This part carries the eight locking and release balls of a robot tool changer and closes the front of its air cylinder. Z is zero at the coupling face, positive toward the tool.

- Balls: 10 mm, every 45°, centres at z 7.5. They move between radii 16.3 and 19.3 and must not fall out when no tool is on. One ball can load its guide with 1,468 N.
- Tool bore: 43.2 mm.
- Cam: 29.96 mm diameter, sliding inside; rear face between z 5.5 and −4.5.
- Piston rod: 13.95 mm, sealed by a 14 × 1.5 O-ring. The piston stops at z −9.3.
- Cam dowel: 2.5 × 15 mm at radius 10.3, 315°, tip at z 6.8.
- Body: pocket 6 deep, 50 mm round and 37 × 56.2; 39 mm bore below; four M5 screws from behind at 25.5 × 46.5.
- Body seal: 39 × 1.5 O-ring around the top of that bore, in a body groove 43 mm outside and 1.2 deep; the flange's rear face presses on it.
- Robot bolts: four M6 cap screws on a 63 mm circle, at 45°, 135°, 225° and 315°; their 11 mm counterbores open into the pocket, and the flange must stay out of them.
- 0.7 MPa, greased, dusty.
- 1,500 a year.

Balls roll and press on this part at every change, so it is 16MnCr5, with the boss case hardened, ground and chrome plated.

The boss is 43 mm outside, 0.1 mm clear of the tool all round, and 18 mm high. Its foot is the exception: the 0.8 mm root radius reaches 0.7 mm past the tool's bore at the coupling face, so that bore needs a chamfer of 0.8 mm × 45° at its mouth, or the tool cannot seat. Its 30 mm bore guides the cam with 0.04 mm of play. Eight 10.1 mm ball holes leave webs about 1.5 mm wide at that bore; a 28 mm bore would cut them to about 0.7 mm.

Each hole narrows outward at 14° per side. The lip catches the ball when its centre reaches radius 20, beyond its working 19.3, so balls go in from inside and cannot drop out.

The floor is 4.5 mm thick and holds the rod's O-ring groove. Its rear face is the piston's front stop. The 6 mm flange lies flush with the coupling face and is tapped M5 for the screws from behind.

The part in build123d (millimetres):

```python
"""Ball cage. Carries the eight balls, guides the cam and closes the cylinder's front."""

from math import cos, radians, sin, tan
from build123d import *

EDGE = 0.2
LEAD_IN = 0.3
ROOT_R = 0.5  # inside corners of hardened pieces
M5 = (5, 0.8)
DRILL_POINT = 118
FLANGE_T = 6
SPIGOT_D = 38.96
SPIGOT_Z = -9.3  # the piston's front stop
GUIDE_D = 14.1  # the rod's hole in the cage
ROD_GLAND_D = 16.6
ROD_GLAND_W = 2
ROD_GLAND_Z = -7
BOSS_D = 43
BOSS_H = 18
BOSS_EDGE_R = 1.5
BOSS_ROOT_R = 0.8
CAGE_BORE_D = 30
CAGE_FLOOR = -4.8
FLANGE_D = 49.8
FLANGE_W = 33.5
FLANGE_L = 56
FLANGE_R = 4
FLANGE_BLEND = 4.5
FLANGE_CHAMFER = 0.4
CAGE_SCREWS = (25.5, 46.5)
BALL_D = 10
BALL_Z = 7.5
BALL_HOLE_D = 10.1
BALL_OUT = 20  # the ball's centre when it lies in the lip
LIP_ANGLE = 14
LOCK_BALL_ANGLES = (0, 90, 180, 270)
RELEASE_BALL_ANGLES = (45, 135, 225, 315)
LIP_START = BALL_OUT + (BALL_D / 2 / cos(radians(LIP_ANGLE)) - BALL_HOLE_D / 2) / tan(radians(LIP_ANGLE))
KEY_RADIUS = 10.3
KEY_ANGLE = RELEASE_BALL_ANGLES[3]
KEY_SEAT = 3.4  # pressed in so deep, to a gauge on its tip, so that the keyway's end never lands on it
KEY_HOLE = (2.48, KEY_SEAT + 0.5)
UP = (Align.CENTER, Align.CENTER, Align.MIN)
DOWN = (Align.CENTER, Align.CENTER, Align.MAX)


def polar(radius, angle, z=0):
    return (radius * cos(radians(angle)), radius * sin(radians(angle)), z)


def radial(radius, angle, z):
    """The plane whose normal points away from the boss axis, with its x along the rim."""
    return Plane(polar(radius, angle, z), x_dir=polar(1, angle + 90), z_dir=polar(1, angle))


def point_height(d):
    return d / 2 / tan(radians(DRILL_POINT / 2))


def half_section(points, rounds=()):
    """A turned outline of (radius, z) corners; rounds lists (corner, fillet radius)."""
    with BuildSketch(Plane.XZ) as section:
        with BuildLine():
            Polyline(*points, close=True)
        make_face()
        for corner, radius in rounds:
            fillet(section.vertices().sort_by_distance(corner)[0], radius)
    return section.sketch


def hole(*steps, mouth=0, point=False):
    """The room of a stepped hole along -z: steps of (diameter, depth), a chamfer at its mouth, a drill's point at its end."""
    first = steps[0][0] / 2
    corners = [(0, 0), (first + mouth, 0)] + [(first, -mouth)] * bool(mouth)
    for k, (d, depth) in enumerate(steps):
        corners += [(d / 2, -steps[k - 1][1])] * bool(k) + [(d / 2, -depth)]
    corners.append((0, -steps[-1][1] - point * point_height(steps[-1][0])))
    with BuildPart() as room:
        revolve(half_section(corners), Axis.Z)
    return room.part


def flange_outline():
    with BuildSketch() as outline:
        Circle(FLANGE_D / 2)
        Rectangle(FLANGE_W, FLANGE_L)
        fillet([v for v in outline.vertices() if 1 < abs(v.Y) < FLANGE_D / 2], FLANGE_BLEND)
        fillet([v for v in outline.vertices() if abs(v.Y) > FLANGE_D / 2], FLANGE_R)
    return outline.sketch


boss, bore, guide, spigot = BOSS_D / 2, CAGE_BORE_D / 2, GUIDE_D / 2, SPIGOT_D / 2
gland = (ROD_GLAND_Z + ROD_GLAND_W / 2, ROD_GLAND_Z - ROD_GLAND_W / 2)
outside = [(0, SPIGOT_Z), (spigot - LEAD_IN, SPIGOT_Z), (spigot, SPIGOT_Z + LEAD_IN), (spigot, -FLANGE_T), (boss + 2, -FLANGE_T), (boss + 2, 0), (boss, 0), (boss, BOSS_H), (0, BOSS_H)]
inside = [
    (0, BOSS_H), (bore + LEAD_IN, BOSS_H), (bore, BOSS_H - LEAD_IN), (bore, CAGE_FLOOR), (guide, CAGE_FLOOR),
    (guide, gland[0]), (ROD_GLAND_D / 2, gland[0]), (ROD_GLAND_D / 2, gland[1]), (guide, gland[1]),
    (guide, SPIGOT_Z + LEAD_IN), (guide + LEAD_IN, SPIGOT_Z), (0, SPIGOT_Z),
]
screw_hole, key_hole = hole((M5[0], FLANGE_T), mouth=FLANGE_CHAMFER), hole(KEY_HOLE, mouth=EDGE)
lip = BOSS_D / 2 + 1 - LIP_START
with BuildPart() as cage:
    extrude(flange_outline(), -FLANGE_T)
    chamfer(cage.faces().sort_by(Axis.Z)[-1].edges(), FLANGE_CHAMFER)
    revolve(half_section(outside, [((spigot, -FLANGE_T), ROOT_R), ((boss, 0), BOSS_ROOT_R), ((boss, BOSS_H), BOSS_EDGE_R)]), Axis.Z)
    revolve(half_section(inside, [((bore, CAGE_FLOOR), ROOT_R)]), Axis.Z, mode=Mode.SUBTRACT)
    with GridLocations(*CAGE_SCREWS, 2, 2):
        add(screw_hole, mode=Mode.SUBTRACT)
    with Locations(polar(KEY_RADIUS, KEY_ANGLE, CAGE_FLOOR)):
        add(key_hole, mode=Mode.SUBTRACT)
    # Each ball's hole narrows to a lip, so that the ball cannot fall out
    with Locations(*[radial(LIP_START, a, BALL_Z) for a in LOCK_BALL_ANGLES + RELEASE_BALL_ANGLES]):
        Cylinder(BALL_HOLE_D / 2, LIP_START - bore + 1.2, align=DOWN, mode=Mode.SUBTRACT)
        Cone(BALL_HOLE_D / 2, BALL_HOLE_D / 2 - lip * tan(radians(LIP_ANGLE)), lip, align=UP, mode=Mode.SUBTRACT)

result = cage.part
```
